Where a coil turns round the end of a steel motor tooth, this part keeps wire and iron apart and guides the turns. Heights are from the stack's end; radii from the motor's axis.

- Tooth 6 mm wide between radii 22.5 and 32, then a yoke out to 36.5. The yoke has a 1.6 mm hole at radius 34.4. The gap between neighbouring shoes is 2.2 mm; they reach in to radius 21.5.
- Slot films, 0.25 mm thick, stand 2.5 mm proud along both flanks; their edges must be covered.
- Coil: 0.71 mm wire, lying 2.3 mm thick at the shoe and 4.2 mm at the yoke.
- At one end of the tooth, two 1.2 mm wire pins at radius 33.3, 6° either side of the middle, hold the coil's ends.
- A circuit board rests there at height 8.8 and must clear the coil.
- The rotor, 42 mm across, turns inside.
- At the tooth's other end, the one without pins, the housing surrounds the part: it is 71.4 mm across at the stack's end, and narrows from there by 1° a side.
- 135 °C, then soldering at the pins.
- Both ends of all twelve teeth use it: 1.44 million a year.

Soldering heat and 135 °C in thin sections point to PPS-GF40, moulded.

The foot is 2.5 mm high, level with the films. On it sits a crown 6.5 mm wide that reaches over both films' edges. Its edges have a 1 mm radius, so the wire isn't bent over a corner.

At the shoe a guard 6.5 mm high keeps the turns off the rotor; the coil there reaches 3.5 + 2.3 = 5.8 mm. At the yoke a wall 13 mm wide and 7 mm high carries the pins in blind holes, 1.19 mm across and 3.2 mm deep, for a press fit. A stand-off on the wall rises to 8.8 mm, which holds the board 1.1 mm clear of the coil's 7.7 mm.

A peg of 1.55 mm in the yoke's hole and two claws beside the shoe place the part before there is any wire to hold it. The claws are 0.85 mm thick, so that two neighbours fit in one 2.2 mm gap.

The part in CadQuery (millimetres):

```python
"""End insulator. A foot as high as the liners stand proud, and on it a rounded crown that covers their edges."""

import math
import cadquery as cq

FRAME = 80
DRAFT = 1
SLOTS = 12
STATOR_BORE = 43
TOOTH_W = 6
SLOT_FLOOR = 32
SLOT_ROOT = 22.5
SLOT_MOUTH = 2.2
LINER_T = 0.25
LINER_PROUD = 2.5
INSULATOR_D, INSULATOR_BORE, CROWN_R = 70.6, 43.4, 1
PEG_HOLE, PEG_RADIUS, PEG_L, PEG_PLAY, CLAW_T, CLAW_L = 1.6, 34.4, 2.5, 0.05, 0.85, 1.5  # a peg in the yoke and two claws beside the shoe place an insulator
GUARD_W, GUARD_H, WALL_W, WALL_H, STANDOFF_D, STANDOFF_H = 8, 6.5, 13, 7, 3, 8.8  # heights from the pack's end
PIN_D = 1.2
PIN_RADIUS = 33.3
PIN_TURN = 6
PIN_DEEP, PIN_GRIP = 3.2, 0.01  # a pin holds in its insulator by a rolled knurl
SLOT_PITCH = 360 / SLOTS
CROWN_H = LINER_PROUD + CROWN_R


def tan(degrees):
    return math.tan(math.radians(degrees))


def polar(radius, degrees):
    return radius * math.cos(math.radians(degrees)), radius * math.sin(math.radians(degrees))


def slot_side(x, gap=0):
    """Half a tooth's share of the ring at x from the axis, less a gap to the middle of the slot."""
    return x * tan(SLOT_PITCH / 2) - gap / math.cos(math.radians(SLOT_PITCH / 2))


def mirrored(half):
    return half + [(x, -y) for x, y in half[::-1]]


def upstand(flat, d, width, height):
    """A drafted wall on the foot, between a flat at x and a circle about the axis."""
    corner = math.sqrt((d / 2) ** 2 - (width / 2) ** 2)
    return (
        cq.Workplane("XY", origin=(0, 0, LINER_PROUD))
        .moveTo(flat, -width / 2)
        .lineTo(corner, -width / 2)
        .threePointArc((d / 2, 0), (corner, width / 2))
        .lineTo(flat, width / 2)
        .close()
        .extrude(height - LINER_PROUD, taper=DRAFT)
    )


INSIDE, OUTSIDE = STATOR_BORE / 2 - 2, FRAME / 2  # outlines run on to here, and are trimmed by the circles
TOOTH_PINS = [polar(PIN_RADIUS, side * PIN_TURN) for side in (-1, 1)]  # start and finish of the coil
COIL_IN, COIL_OUT, WINDOW_W = SLOT_ROOT + LINER_T, SLOT_FLOOR - LINER_T, TOOTH_W + 2 * LINER_T

claw = [SLOT_MOUTH / 2 - PEG_PLAY - t for t in (0, CLAW_T)]
foot = [(INSIDE, slot_side(INSIDE, claw[1])), (SLOT_ROOT, slot_side(SLOT_ROOT, claw[1])), (SLOT_ROOT, TOOTH_W / 2), (SLOT_FLOOR, TOOTH_W / 2), (SLOT_FLOOR, WALL_W / 2), (OUTSIDE, WALL_W / 2)]
claw_corners = [(INSIDE, slot_side(INSIDE, claw[0])), (SLOT_ROOT, slot_side(SLOT_ROOT, claw[0])), *foot[1::-1]]
peg = (PEG_HOLE - PEG_PLAY) / 2

insulator = cq.Workplane("XY").polyline(mirrored(foot)).close().extrude(LINER_PROUD)
for side in (1, -1):
    insulator = insulator.union(
        cq.Workplane("XY").polyline([(x, side * y) for x, y in claw_corners]).close().extrude(-CLAW_L)
    )
ring = (
    cq.Workplane("XY", origin=(0, 0, -CLAW_L))
    .circle(INSULATOR_D / 2)
    .circle(INSULATOR_BORE / 2)
    .extrude(CLAW_L + LINER_PROUD)
)
insulator = insulator.intersect(ring)

insulator = insulator.union(
    cq.Workplane("XZ", origin=(PEG_RADIUS, 0, 0))
    .polyline([(0, 0), (peg, 0), (peg, 0.3 - PEG_L), (peg - 0.2, -PEG_L), (0, -PEG_L)])
    .close()
    .revolve(360, (0, 0), (0, 1))
)

flat_w = WINDOW_W / 2 - CROWN_R
bend_y, bend_z = polar(CROWN_R, 45)
crown = (
    cq.Workplane("YZ", origin=(SLOT_ROOT, 0, 0))
    .moveTo(-WINDOW_W / 2, LINER_PROUD)
    .lineTo(WINDOW_W / 2, LINER_PROUD)
    .threePointArc((flat_w + bend_y, LINER_PROUD + bend_z), (flat_w, CROWN_H))
    .lineTo(-flat_w, CROWN_H)
    .threePointArc((-flat_w - bend_y, LINER_PROUD + bend_z), (-WINDOW_W / 2, LINER_PROUD))
    .close()
    .extrude(SLOT_FLOOR - SLOT_ROOT)
)
insulator = insulator.union(crown)

# The guard keeps the turns off the rotor; the wall carries the pins, and its stand-off the connection board
insulator = insulator.union(upstand(COIL_IN, INSULATOR_BORE, GUARD_W, GUARD_H))
insulator = insulator.union(upstand(COIL_OUT, INSULATOR_D, WALL_W, WALL_H))
insulator = insulator.union(
    cq.Workplane("XY", origin=((COIL_OUT + INSULATOR_D / 2) / 2, 0, WALL_H))
    .circle(STANDOFF_D / 2)
    .extrude(STANDOFF_H - WALL_H, taper=DRAFT)
)
insulator = insulator.cut(
    cq.Workplane("XY", origin=(0, 0, WALL_H))
    .pushPoints(TOOTH_PINS)
    .circle((PIN_D - PIN_GRIP) / 2)
    .extrude(-PIN_DEEP)
)

result = insulator
```
